Chassis floor for a wall-climbing robot, 50 a year, dry and dusty. Datum: plan centre; ± covers every combination.

Above: side rails, M5 at (±40,±125) and (±185,±125). Upright frames, M5 at (±40,±50) and (±117.5,±50). Circuit boards 3 to 7 mm up, M3 at x ±145 and ±199 with y ±6 and ±108, also (±18,±27) and (±120,±27). Hot resistor, M4 at (±17.5,69.5) and (±17.5,106.5). Boards and resistor need cooling.

Below: four magnet units at (±113,±64.5), each pulling 900 N down through an 11 mm neck with flats 9 apart, along the line to its pinion. Their housings take M4 at (±69.5,±84.8), (±104.7,±17.2), (±160.3,±72.8) and (±92.7,±108). Their pinion motors stand on top of the plate at (±77.6,±99.9), with 19.2 mm spigots down into it and M3 18 mm either side along x. M8 x 1 switches screw in at (±95.5,±64.5), flush underneath, each with a lock nut on top. Each unit's moving part rises to 1.5 mm under the plate.

Walls stand at x = ±206, y = ±135.

The plate carries load and draws heat from the boards and the resistor, so it is aluminium: 5052-H32, laser-cut to 411.4 x 269.4 mm, which leaves 0.3 mm to each wall. Threads and countersinks follow in a drill jig.

Thickness comes from the screws. An M5 countersink is 2.85 mm deep, so a 3 mm sheet would keep 0.15 mm under the head. I take 4 mm. The upright frames' screws must be flush underneath, because a magnet unit's moving part rises to 1.5 mm below some of them. The magnet housings' M4 screws are countersunk from above, since boards lie over several of them.

Each magnet's pull enters 15 mm from the nearest M5 screw of an upright frame, so it has little leverage to bend the plate. The neck's hole has flats 9.2 mm apart, which stop the neck turning. Boards, motors, resistor and switches screw into tapped holes, M8 x 1 for the switches, so there are no nuts underneath to meet the magnets.

The model, in build123d:

```python
"""Base plate."""

import math
from build123d import *

CORNERS = [(1, 1), (-1, 1), (-1, -1), (1, -1)]  # front left, rear left, rear right, front right
CLEAR = {2: 2.4, 2.5: 2.9, 3: 3.4, 4: 4.5, 5: 5.5, 6: 6.6}  # clearance holes
SINK = 2.24  # countersink over thread diameter, ISO 10642
SHEET = 2
WHEEL_X = 117.5
HALF_L = 208
HALF_W = 137
RAIL = 20
BASE_Z, BASE_T, SEAM = 63, 4, 0.3
FLOOR_Z = BASE_Z + BASE_T
SILL_Y = HALF_W - SHEET - RAIL / 2
SILL_L = 2 * (HALF_L - SHEET)
BASE_SCREW_X = (40, 185)
SPINE_Y = 46
SPINE_T = 8
SPINE_SCREW_X = (40, WHEEL_X)
MAGNET_AT = (113, 64.5)
MAGNET_MODULE = 1
CARRIER_TEETH = 84
PINION_TEETH = 16
PINION_X = MAGNET_MODULE * (CARRIER_TEETH + PINION_TEETH) / 2
PINION_ROOM_R = 9.7
LUG_CIRCLE = 48
LUG_ANGLES = (20, 125, -125, -20)
SPINDLE_NECK = (11, 9)
MOTOR_EARS = 18
MAGNET_SWITCH_X = 17.5
BOARD_LIFT = 3
BIG_HOLES = (51, 27)
POWER_LIFT = 7
RESISTOR_Y = 88
RESISTOR_FEET = (35, 37)
DRIVE_AT = (172, 57)
MIDDLE_BOARD_X = 69


def polar(r, degrees):
    return r * math.cos(math.radians(degrees)), r * math.sin(math.radians(degrees))


def mirrored(x, y):
    return [(a * x, b * y) for a, b in CORNERS]


def at_z(points, z):
    return [(x, y, z) for x, y in points]


def facing(point, way, x_dir=None):
    """A place whose z axis points along way."""
    return Plane(point, x_dir=x_dir, z_dir=way).location


def outline(points, plane=Plane.XY):
    with BuildSketch(plane) as sketch:
        with BuildLine():
            Polyline(*points, close=True)
        make_face()
    return sketch.sketch


def turned(points):
    """A solid of revolution about z from (radius, z) points."""
    with BuildPart() as body:
        revolve(outline(points, Plane.XZ), Axis.Z)
    return body.part


def sunk(d, depth):
    """A countersunk clearance hole down from z = 0."""
    r, top = CLEAR[d] / 2, SINK * d / 2
    return turned([(0, 0), (top, 0), (r, r - top), (r, -depth), (0, -depth)])


def panel(width, height, holes, thickness=SHEET, windows=(), radius=1):
    """A flat sheet about its middle; holes are (x, y, diameter), windows (x, y, width, height)."""
    with BuildPart() as sheet:
        with BuildSketch():
            RectangleRounded(width, height, radius)
            for x, y, d in holes:
                with Locations((x, y)):
                    Circle(d / 2, mode=Mode.SUBTRACT)
            for x, y, w, h in windows:
                with Locations((x, y)):
                    RectangleRounded(w, h, min(3, w / 2 - 0.5), mode=Mode.SUBTRACT)
        extrude(amount=thickness)
    return sheet.part


MAGNET_UNITS = [Pos(a * MAGNET_AT[0], b * MAGNET_AT[1], BASE_Z) * Rot(0, 0, math.degrees(math.atan2(b, -a))) for a, b in CORNERS]
LUGS = [polar(LUG_CIRCLE, angle) for angle in LUG_ANGLES]
BIG_BOARDS = [*[Pos(a * DRIVE_AT[0], b * DRIVE_AT[1], FLOOR_Z + BOARD_LIFT) * Rot(0, 0, 90 * a) for a, b in CORNERS],
              Pos(-MIDDLE_BOARD_X, 0, FLOOR_Z + BOARD_LIFT), Pos(MIDDLE_BOARD_X, 0, FLOOR_Z + POWER_LIFT)]  # wheels, hoist, power


def plan(places, points):
    """Where the points of each place lie, seen from above."""
    return [tuple((place * Pos(*point)).position)[:2] for place in places for point in points]


PINION_AXES = plan(MAGNET_UNITS, [(PINION_X, 0)])
BASE_RAIL_HOLES = [p for x in BASE_SCREW_X for p in mirrored(x, SILL_Y)]
BASE_SPINE_HOLES = [p for x in SPINE_SCREW_X for p in mirrored(x, SPINE_Y + SPINE_T / 2)]
BASE_LUG_HOLES, BASE_BOARD_HOLES = plan(MAGNET_UNITS, LUGS), plan(BIG_BOARDS, mirrored(*BIG_HOLES))
BASE_MOTOR_HOLES = [(x + s * MOTOR_EARS, y) for x, y in PINION_AXES for s in (1, -1)]
BASE_SWITCH_HOLES = mirrored(MAGNET_AT[0] - MAGNET_SWITCH_X, MAGNET_AT[1])
RESISTOR_HOLES = [(s * RESISTOR_FEET[0] / 2, t * RESISTOR_FEET[1] / 2) for s, t in CORNERS]
BASE_RESISTOR_HOLES = [(x, RESISTOR_Y + y) for x, y in RESISTOR_HOLES]


def base_blank():
    holes = [(*p, d) for points, d in ((BASE_RAIL_HOLES, CLEAR[5]), (PINION_AXES, 2 * PINION_ROOM_R)) for p in points]
    with BuildSketch() as neck:
        Circle(SPINDLE_NECK[0] / 2 + 0.1)
        Rectangle(2 * SPINDLE_NECK[0], SPINDLE_NECK[1] + 0.2, mode=Mode.INTERSECT)
    with BuildPart() as blank:
        add(panel(SILL_L - 2 * SEAM, 2 * (HALF_W - SHEET - SEAM), holes, BASE_T, radius=2))
        with BuildSketch():
            with Locations(*[Pos(0, 0, -BASE_Z) * place for place in MAGNET_UNITS]):
                add(neck.sketch)
        extrude(amount=BASE_T, mode=Mode.SUBTRACT)
    return blank.part


with BuildPart() as base:
    add(base_blank())
    for points, d in ((BASE_BOARD_HOLES + BASE_MOTOR_HOLES, 3), (BASE_RESISTOR_HOLES, 4), (BASE_SWITCH_HOLES, 8)):
        with Locations(*points):
            Hole(d / 2)
    with Locations(*at_z(BASE_LUG_HOLES, BASE_T)):
        add(sunk(4, BASE_T), mode=Mode.SUBTRACT)
    with Locations(*[facing(p, (0, 0, -1)) for p in at_z(BASE_SPINE_HOLES, 0)]):
        add(sunk(5, BASE_T), mode=Mode.SUBTRACT)

result = base.part
```
